This lever turns the rod that tips a bait boat's hopper. A servo's link pushes and pulls on it.

Datum: the rod's axis, and the face of a nylon washer round the rod, which the lever runs beside.
- Rod: 6 mm stainless, ending 8.1 mm from the washer. It has a 2.5 mm cross hole 3.1 mm from the washer, for a spring pin 14 mm long.
- Link: held by an M3 shoulder screw 23 mm from the axis; the face under it is 6.1 mm from the washer, and the link's middle 7.9 mm.
- Seen from the link's side, the cross hole lies 78.5° anticlockwise from the line to the link screw.
- The boat's stern wall is 9 mm aft of the axis.

The rated peak torque on the rod is 2.4 N m, either way, over 114° of travel; the link's force then reaches 190 N, at a slant to the lever. Damp air inside the hull. 300 a year.

At 2.4 N m the link screw sees 104 N across the arm. I cut the lever from 6 mm plate of 5052, which stands damp without a coating. That thickness fills the room between washer and link and leaves 0.1 mm free. 

The hub is 14 mm across, so the spring pin is held along its full length on both sides of the rod, and it still clears the stern wall by 2 mm. The pin's hole is drilled across the plate's middle, at 78.5° to the arm, to meet the hole in the rod. A pin carries the torque positively, where a set screw could slip.

The arm is 8 mm wide. Where it leaves the hub, 16 mm from the load, it bends at 104 N x 16 mm over 64 mm³, or 26 MPa. The force along the arm, 4.8 mm beside the plate's middle, adds about 20 MPa. Radii of 2 mm ease it into the hub. The profile is laser cut, the bore reamed to 6.1 mm, and the edges tumbled.

The part in FreeCAD (millimetres):

```python
"""Tray lever."""

import math

import FreeCAD as App
import Part
from FreeCAD import Vector

TRAY_TILT = -3.5
HEEL_ANGLE = 45
LEVER_THICK, LEVER_WIDTH, LEVER_NECK_R = 6, 8, 2
BUSH_BORE = 6.1
LEVER_ARM, LEVER_SHUT, LEVER_HUB, CROSS_PIN_D = 23, -60, 14, 2.5
CROSS_PIN_ANGLE = 90 + HEEL_ANGLE + LEVER_SHUT - TRAY_TILT


def lever_outline(hub, arm):
    r, w = hub / 2, LEVER_WIDTH / 2
    # The neck arcs touch both the hub and the straight sides of the arm
    neck_y = w + LEVER_NECK_R
    neck_x = math.sqrt((r + LEVER_NECK_R) ** 2 - neck_y ** 2)
    neck = Vector(neck_x, neck_y, 0)
    on_hub = neck * (r / (r + LEVER_NECK_R))
    on_arm = Vector(neck_x, w, 0)
    to_middle = (on_hub - neck) + (on_arm - neck)
    on_neck = neck + to_middle * (LEVER_NECK_R / to_middle.Length)
    tip = Vector(arm, w, 0)

    def below(p):
        return Vector(p.x, -p.y, 0)

    edges = [
        Part.Arc(below(on_hub), below(on_neck), below(on_arm)).toShape(),
        Part.LineSegment(below(on_arm), below(tip)).toShape(),
        Part.Arc(below(tip), Vector(arm + w, 0, 0), tip).toShape(),
        Part.LineSegment(tip, on_arm).toShape(),
        Part.Arc(on_arm, on_neck, on_hub).toShape(),
        Part.Arc(on_hub, Vector(-r, 0, 0), below(on_hub)).toShape(),
    ]
    return Part.Face(Part.Wire(edges))


part = lever_outline(LEVER_HUB, LEVER_ARM).extrude(Vector(0, 0, LEVER_THICK))
part = part.cut(Part.makeCylinder(BUSH_BORE / 2, LEVER_THICK + 2, Vector(0, 0, -1)))
part = part.cut(Part.makeCylinder(1.5, LEVER_THICK + 2, Vector(LEVER_ARM, 0, -1)))  # M3

angle = math.radians(CROSS_PIN_ANGLE)
pin_dir = Vector(math.cos(angle), math.sin(angle), 0)
pin_start = Vector(0, 0, LEVER_THICK / 2) - pin_dir * LEVER_HUB
part = part.cut(Part.makeCylinder(CROSS_PIN_D / 2, 2 * LEVER_HUB, pin_start, pin_dir))

result = part
Part.show(result)
```
